This is the removable upper cover of a bench cabinet with mains and gas equipment inside. Datum: the cabinet's front left corner at bench level, in mm.

- Cabinet: 320 wide, 430 deep; its top must finish level with a neighbour at 500.
- Lower side walls end at height 261.7, flush with the cover's sides.
- The front panel wraps round the sides to 42 back and reaches 498.2 high. Its upright edges are bevelled 10 x 10. The cover must close it on top. It carries the mains button, and only the cover's screws at 50 back hold it.
- The rear panel stands inside the cover, with its outer face 430 back and its top edge at 496.5, and has its own vents at heights 430 to 470.
- M3 threads in each side, depth/height: 50/317, 50/418, 104/270, 380/270, 417/319, 417/456.
- Earth: an M4 x 10 weld stud inside the cover's right side, depth/height 380/440, bare of paint, takes a wire from the cabinet's frame.
- Spilled liquid on top must not get in. One person takes it off for service.
- 150 a year.

Roof, both sides and a drip edge come from one blank of 1.5 mm steel DC01 with three bends, so no seam runs across the top. For the same reason the roof has no vents; the rear panel has them. Each side bend needs a relief of about 2 x 4 mm at both ends, and a spill could enter there, so all four are welded shut and ground flush before the hood is coated. A roof that ended level with the rear panel's face, 2 mm above its top edge, would let a spill that runs off behind into that gap and the vents below. So the roof runs on 12 mm behind the panel and turns down 10 mm there as a drip edge. This ends at height 490, 6.5 mm below the panel's top edge and 20 mm above the vents, and drops fall from it 10.5 mm clear of the panel. It is as wide as the hood: at 312 mm, clear of the side bends, it would leave 2.5 mm of the gap bare at each corner. The gas unions on the rear panel stand out further, so the cabinet needs no more room behind.

The sides are 238 mm high and start 42.3 mm back, which leaves a 0.3 mm gap to the front panel and the same to the lower walls. The roof alone runs on to the front edge, with its corners bevelled like the panel beneath.

Laser cutting and folding need no tool of their own at 150 a year, and powder coat suits a laboratory. The coat insulates, so the earth stud, which the program leaves out, is welded on first and masked. Twelve 3.4 mm holes in the sides take the screws; with those out, the hood lifts straight up. Pull the mains plug first. The four screws at 50 back are all that holds the front panel, so take them out before the others, with a hand on the panel, then take off its leads and its earth wire and set it aside. The hood's own earth wire needs 300 mm of slack, so that it can be taken off its stud once the hood is raised. At roughly 326,000 mm² of sheet it weighs about 3.8 kg, easy for one person.

The part in build123d (millimetres):

```python
"""Hood."""

import math
from collections import namedtuple
from build123d import *

SHEET = 1.5
SEAM = 0.3  # between neighbouring covers
CABINET_TOP = 500
ROOF = CABINET_TOP - SHEET
BEVEL = 10  # upright front edges
FURNACE_X, FURNACE_Y = (0, 320), (0, 430)
FURNACE_SEAM_Y = 42
HOOD_BOTTOM = 262
DRIP_REACH, DRIP_DROP = 12, 10  # the roof runs on behind the rear panel, and turns down there
WAYS = {"+X": (1, 0, 0), "-X": (-1, 0, 0), "+Y": (0, 1, 0), "-Y": (0, -1, 0), "+Z": (0, 0, 1), "-Z": (0, 0, -1)}
CLEARANCE = {2: 2.4, 2.5: 2.9, 3: 3.4, 4: 4.5, 5: 5.5}
Screws = namedtuple("Screws", "kind d length way at")


def inset(span, by):
    return (span[0] + by, span[1] - by)


def both_sides(xs, spots):
    return [Screws("Cover", 3, 6, way, [(x, y, z) for y, z in spots]) for way, x in zip(("-X", "+X"), xs)]


FRONT_SCREWS = both_sides(FURNACE_X, [(50, 317), (50, 418)])
HOOD_SCREWS = both_sides(FURNACE_X, [(104, 270), (380, 270)])
HOOD_REAR_SCREWS = both_sides(FURNACE_X, [(417, 319), (417, 456)])
CUT = Mode.SUBTRACT
PLANES = {"X": Plane.YZ, "Y": Plane.XZ, "Z": Plane.XY}  # outlines are (y, z), (x, z) and (x, y)
UP = (Align.CENTER, Align.CENTER, Align.MIN)


def facing(point, way, x_dir=None):
    """A place whose z axis points that way."""
    x_dir = x_dir or ("+Y" if "X" in way else "+X")
    return Location(Plane(tuple(point), WAYS[x_dir], WAYS[way]))


def rods(points, way, d, length, mode=Mode.ADD):
    """Cylinders that start at the points and run that way."""
    with Locations(*[facing(p, way) for p in points]):
        Cylinder(d / 2, length, align=UP, mode=mode)


def push(axis, sketch, span, mode=Mode.ADD):
    """Extrudes a sketch along the axis from one end of the span to the other."""
    way = Vector(WAYS["+" + axis])
    extrude(Pos(way * min(span)) * (PLANES[axis] * sketch), amount=max(span) - min(span), dir=way, mode=mode)


def outline(corners):
    """A polygon; a third number rounds that corner."""
    with BuildSketch(mode=Mode.PRIVATE) as shape:
        Polygon(*[c[:2] for c in corners], align=None)
        for u, v, radius in [c for c in corners if len(c) > 2 and c[2]]:
            fillet(shape.vertices().sort_by_distance((u, v, 0))[0], radius)
    return shape.sketch


def prism(axis, corners, span, mode=Mode.ADD):
    push(axis, outline(corners), span, mode)


def fold(axis, line, span, t=SHEET):
    """Folded sheet. The line runs on the outside of its first bend; a third number is that bend's inside radius."""
    points = [Vector(*p[:2]) for p in line]
    ways = [(b - a).normalized() for a, b in zip(points, points[1:])]
    turns = [math.copysign(1, a.cross(b).Z) for a, b in zip(ways, ways[1:])]
    inward = [Vector(-w.Y, w.X) * turns[0] for w in ways]
    offsets = [inward[0], *((a + b) / (1 + a.dot(b)) for a, b in zip(inward, inward[1:])), inward[-1]]
    radii = [(p[2] if len(p) > 2 else t, turn == turns[0]) for p, turn in zip(line[1:], turns)]
    near = [0, *(r + t * outside for r, outside in radii), 0]
    far = [0, *(r + t * (not outside) for r, outside in radii), 0]
    back = [(p.X + n.X * t, p.Y + n.Y * t, r) for p, n, r in zip(points, offsets, far)]
    prism(axis, [(p.X, p.Y, r) for p, r in zip(points, near)] + back[::-1], span)


def opposite(way):
    return {"+": "-", "-": "+"}[way[0]] + way[1]


def clear(*patterns):
    for s in patterns:
        rods(s.at, opposite(s.way), CLEARANCE[round(s.d * 2) / 2], s.length, CUT)


def bevelled_roof(xs, front, seam):
    """The part of a top cover that reaches forward over the front panel."""
    left, right = inset(xs, 2.6 * SHEET)
    prism("Z", [(xs[0], seam - SHEET), (xs[0], front + BEVEL, 4.5), (xs[0] + BEVEL, front, 4.5), (xs[1] - BEVEL, front, 4.5), (xs[1], front + BEVEL, 4.5), (xs[1], seam - SHEET),
                (right, seam - SHEET), (right, seam + 5), (left, seam + 5), (left, seam - SHEET)], (ROOF, CABINET_TOP))


x0, x1 = FURNACE_X
with BuildPart() as hood:
    fold("Y", [(x0, HOOD_BOTTOM), (x0, CABINET_TOP), (x1, CABINET_TOP), (x1, HOOD_BOTTOM)], (FURNACE_SEAM_Y + SEAM, FURNACE_Y[1]))
    bevelled_roof(FURNACE_X, FURNACE_Y[0], FURNACE_SEAM_Y)
    relief, rear = (FURNACE_SEAM_Y - SHEET, FURNACE_SEAM_Y + SEAM), FURNACE_Y[1] + DRIP_REACH
    prism("Z", [(x0, relief[0]), (x1, relief[0]), (x1, relief[1]), (x0, relief[1])], (ROOF, CABINET_TOP))  # the front bend reliefs, welded shut and ground flush
    fold("X", [(FURNACE_Y[1], CABINET_TOP), (rear, CABINET_TOP), (rear, CABINET_TOP - DRIP_DROP)], FURNACE_X)  # the drip edge; the rear reliefs are welded shut too
    clear(*FRONT_SCREWS, *HOOD_SCREWS, *HOOD_REAR_SCREWS)

result = hood.part
```
